We need the housing for a glass lifter's vacuum pumps, without its lid. 300 a year. It hangs outdoors on the side of a frame tube.

Datum: middle of the lower back edge; x along the tube, y outward, z up.
- Two M6 studs on the tube at x = ±126.5, z = 45, each with a 7.5 mm collar at its foot. A 4 mm doubler, welded inside the back wall, goes under each nut.
- Two pumps, 74 mm high and 96 mm with the elbows on top, reaching from y = 40 to 154. Their M4 feet are 44 x 70 mm apart, centred at (±42, 107).
- Two valve blocks, 30 x 90 mm and 95 mm high, at (±110, 59). Hoses leave their undersides at y = 30, 49 and 85, through elbows with a 14 mm hexagon. Each block has two M4 threads underneath, at y = 67 and 20 mm apart along x.
- Two air filters outside, one on the +x end at y = 121 and one in front at x = -55. Each hangs on two M4 screws 22 mm apart, at z = 27.
- A cable at each end, through an M12 gland at y = 26, z = 74.
- A terminal block inside the back wall, on two M4 studs at x = ±46, z = 74.

The pumps blow out damp air, which must not reach the terminals inside. The lid covers top and front and is screwed on. It is notched round the front filter, 80 mm wide and up to z = 36. Fitters need to reach in from both.

The contents set the size: 275 x 162 mm, and 105 mm high with the lid on, which clears the 95 mm valve blocks and the pumps' elbows at 96 mm. At 300 a year a folded tray needs no tooling, so it is 1.5 mm DC01, laser-cut, bent and welded at its corners.

The front wall is only a 40 mm lip, so hands reach the pumps from the front as well as from above. It reaches 4 mm above the top of the lid's notch. A 34 mm lip would end 2 mm below it, and leave a slit 80 mm wide, open to the weather. A 20 mm lip along the back takes the lid's upper screws. The end walls are bevelled by 25 mm at the outer top edge, where people would knock against them.

All the hose work leaves through the floor. Each valve block has an 18 mm hole for one elbow and a slot of the same width for the two close together. Two 10 mm holes carry the pumps' damp exhaust straight out. Pumps and blocks are screwed from below.

The tray hangs by two 8.5 mm holes in its back wall. The open edges of both lips and of its end walls, inside and out, are brushed before coating, which breaks them by 0.2 mm. Brushed on the outside of the end walls only, the tray would stay sharp where hands reach in.

CAD program (build123d, mm):

```python
"""Pump box."""

from build123d import *

EDGE_BREAK = 0.2  # brushed onto the open edges of pieces that are too large to tumble
CLEARANCE = {3: 3.2, 4: 4.5, 8: 9, 10: 11}
TUBE_Z = 90
SHEET, BEND_R, SEAM = 1.5, 1.5, 0.25
BEND_OUT = BEND_R + SHEET
BOX_Z = 45
LARGE_BOX = (275, 162, 105)
BOX_BEVEL = 25
BACK_LIP = 20
FRONT_LIP = 40  # reaches 4 above the lid's notch, to keep the weather out
TOP_SCREW_AT, FRONT_SCREW_Z, LARGE_FRONT_SCREW_X, SMALL_FRONT_SCREW_X = (88, 11), 19, 110, 84
CLINCH_HOLE = 5.4
STUD_HOLE = 4
MOUNT_INSET = 11
MOUNT_Z = TUBE_Z - BOX_Z
MOUNT_HOLE = 8.5
GLAND_AT, GLAND_HOLE = (26, 74), 12.3
PUMP_AT = (42, 124)
PUMP_FEET = (44, 70)
PUMP_FEET_Y = -17
MANIFOLD_AT = (110, 59)
UNDER_PORTS = dict(reserve=26, second=-10, first=-29)
MANIFOLD_SCREWS = (20, 8)  # pitch across, place along
ELBOW_HOLE = 18
EXHAUST_AT, EXHAUST_HOLE = (88, 142), 10  # each pump blows out through the floor, so that damp air stays off the terminals
FILTER_SCREWS = (22, 10)
FILTER_Z = 17
SIDE_FILTER_Y = 121
FRONT_FILTER_X = -55
TERMINAL_STUDS = 92
UP = (Align.CENTER, Align.CENTER, Align.MIN)
DOWN = (Align.CENTER, Align.CENTER, Align.MAX)


def folded_section(plane, path, thickness=SHEET, radius=BEND_R):
    """The section of a bent sheet whose middle runs through the points of path."""
    path = [Vector(*p) for p in path]
    normals = [(b - a).normalized().rotate(Axis.Z, 90) for a, b in zip(path, path[1:])]
    pairs = list(zip([normals[0], *normals], [*normals, normals[-1]]))
    left, right = ([p + (m + n) * (side * thickness / 2 / (1 + m.dot(n))) for p, (m, n) in zip(path, pairs)] for side in (1, -1))
    with BuildSketch(plane) as section:
        Polygon(*right, *left[::-1], align=None)
        for k in range(1, len(path) - 1):
            inside, outside = (left, right) if pairs[k][0].cross(pairs[k][1]).Z > 0 else (right, left)
            fillet(section.vertices().sort_by_distance(inside[k])[0], radius)
            fillet(section.vertices().sort_by_distance(outside[k])[0], radius + thickness)
    return section.sketch


def facing(at, z, x=None):
    """A place whose z axis points along z."""
    return Location(Plane(at, x_dir=x, z_dir=z))


def on_floor(x, y):
    return facing((x, y, 0), (0, 0, -1), (1, 0, 0))


def on_back(x, z):
    return facing((x, 0, z), (0, -1, 0), (1, 0, 0))


def on_front(box, x, z):
    return facing((x, box[1] - SHEET, z), (0, 1, 0), (-1, 0, 0))


def on_end(box, side, y, z):
    return facing((side * box[0] / 2, y, z), (side, 0, 0), (0, side, 0))


def pierce(places, d):
    with Locations(*places):
        Cylinder(d / 2, SHEET, align=DOWN, mode=Mode.SUBTRACT)


def front_screws(box):
    x = LARGE_FRONT_SCREW_X if box == LARGE_BOX else SMALL_FRONT_SCREW_X
    return [on_front(box, side * x, FRONT_SCREW_Z) for side in (1, -1)]


def mounts(box):
    return [on_back(side * (box[0] / 2 - MOUNT_INSET), MOUNT_Z) for side in (1, -1)]


TOP_SCREWS = [Pos(side * TOP_SCREW_AT[0], TOP_SCREW_AT[1], LARGE_BOX[2] - SHEET) for side in (1, -1)]
TERMINAL_SEATS = [on_back(side * TERMINAL_STUDS / 2, GLAND_AT[1]) for side in (1, -1)]
PUMP_SEATS = [on_floor(side * PUMP_AT[0] + p.position.X, PUMP_AT[1] + PUMP_FEET_Y + p.position.Y) for side in (1, -1) for p in GridLocations(*PUMP_FEET, 2, 2)]
MANIFOLD_SEATS = [on_floor(side * MANIFOLD_AT[0] + way * MANIFOLD_SCREWS[0] / 2, MANIFOLD_AT[1] + MANIFOLD_SCREWS[1]) for side in (1, -1) for way in (1, -1)]
EXHAUST_SEATS = [on_floor(side * EXHAUST_AT[0], EXHAUST_AT[1]) for side in (1, -1)]
FILTER_SEATS = [on_end(LARGE_BOX, 1, SIDE_FILTER_Y, FILTER_Z), on_front(LARGE_BOX, FRONT_FILTER_X, FILTER_Z)]
FILTER_NUT_SEATS = [seat * Pos(side * FILTER_SCREWS[0] / 2, FILTER_SCREWS[1], 0) for seat in FILTER_SEATS for side in (1, -1)]


def tray(box):
    """A box without its lid: floor, back wall, front lip and end walls. A large box has a lip for the lid's screws along its back."""
    # The four upright corner seams are TIG welded before coating; they are drawn open, as folded
    (length, depth, height), half = box, SHEET / 2
    front, wall_x, wall_top = depth - SHEET, length / 2 - SHEET, height - SHEET
    if box == LARGE_BOX:
        back = [(BACK_LIP, wall_top - half), (half, wall_top - half)]
        top = [(front, wall_top - BOX_BEVEL), (front - BOX_BEVEL, wall_top), (0, wall_top)]
    else:
        back = [(half, wall_top - BEND_R)]
        top = [(front, wall_top - BEND_R), (front - BEND_R, wall_top), (BEND_R, wall_top), (0, wall_top - BEND_R)]
    with BuildPart() as body:
        extrude(folded_section(Plane.YZ, [*back, (half, half), (front - half, half), (front - half, FRONT_LIP)]), wall_x - SEAM, both=True)
        with Locations((0, depth / 2, 0)), GridLocations(length, 0, 2, 1):
            Box(2 * BEND_OUT, depth, BEND_OUT, align=UP, mode=Mode.SUBTRACT)  # corner reliefs
        ends = [(-wall_x - half, FRONT_LIP), (-wall_x - half, half), (wall_x + half, half), (wall_x + half, FRONT_LIP)]
        extrude(folded_section(Plane.XZ.offset(-BEND_OUT), ends), front - 2 * BEND_OUT, dir=(0, 1, 0))
        with BuildSketch(Plane.YZ.offset(wall_x), Plane.YZ.offset(-wall_x - SHEET)):
            Polygon((0, BEND_OUT), (front, BEND_OUT), *top, align=None)
        extrude(amount=SHEET)
        pierce(mounts(box), MOUNT_HOLE)
        pierce(front_screws(box) + (TOP_SCREWS if box == LARGE_BOX else []), CLINCH_HOLE)
    return body.part


def folded_pump_box():
    first, second = UNDER_PORTS["first"], UNDER_PORTS["second"]
    with BuildPart() as box:
        add(tray(LARGE_BOX))
        pierce([on_end(LARGE_BOX, side, *GLAND_AT) for side in (1, -1)], GLAND_HOLE)
        pierce(PUMP_SEATS + MANIFOLD_SEATS, CLEARANCE[4])
        pierce(EXHAUST_SEATS, EXHAUST_HOLE)
        pierce(TERMINAL_SEATS, STUD_HOLE)
        pierce(FILTER_NUT_SEATS, CLINCH_HOLE)
        with BuildSketch(), Locations(*[(side * MANIFOLD_AT[0], MANIFOLD_AT[1]) for side in (1, -1)]):
            with Locations((0, UNDER_PORTS["reserve"])):
                Circle(ELBOW_HOLE / 2)
            with Locations((0, (first + second) / 2)):
                SlotCenterToCenter(second - first, ELBOW_HOLE, rotation=90)
        extrude(amount=SHEET, mode=Mode.SUBTRACT)
    return box.part


folded = folded_pump_box()

with BuildPart() as box:
    add(folded)
    walls = box.faces().filter_by(Plane.YZ).sort_by(Axis.X)
    rims = [edge for wall in (*walls[:2], *walls[-2:]) for edge in wall.outer_wire().edges() if edge.center().Z > 2 * BEND_OUT]  # end walls, inside and out
    lip_ends = [(0, BACK_LIP, LARGE_BOX[2] - 1.5 * SHEET), (0, LARGE_BOX[1] - 1.5 * SHEET, FRONT_LIP)]
    rims += [edge for at in lip_ends for edge in box.faces().sort_by_distance(at)[0].edges().filter_by(Axis.X)]
    chamfer(rims, EDGE_BREAK)

result = box.part
```
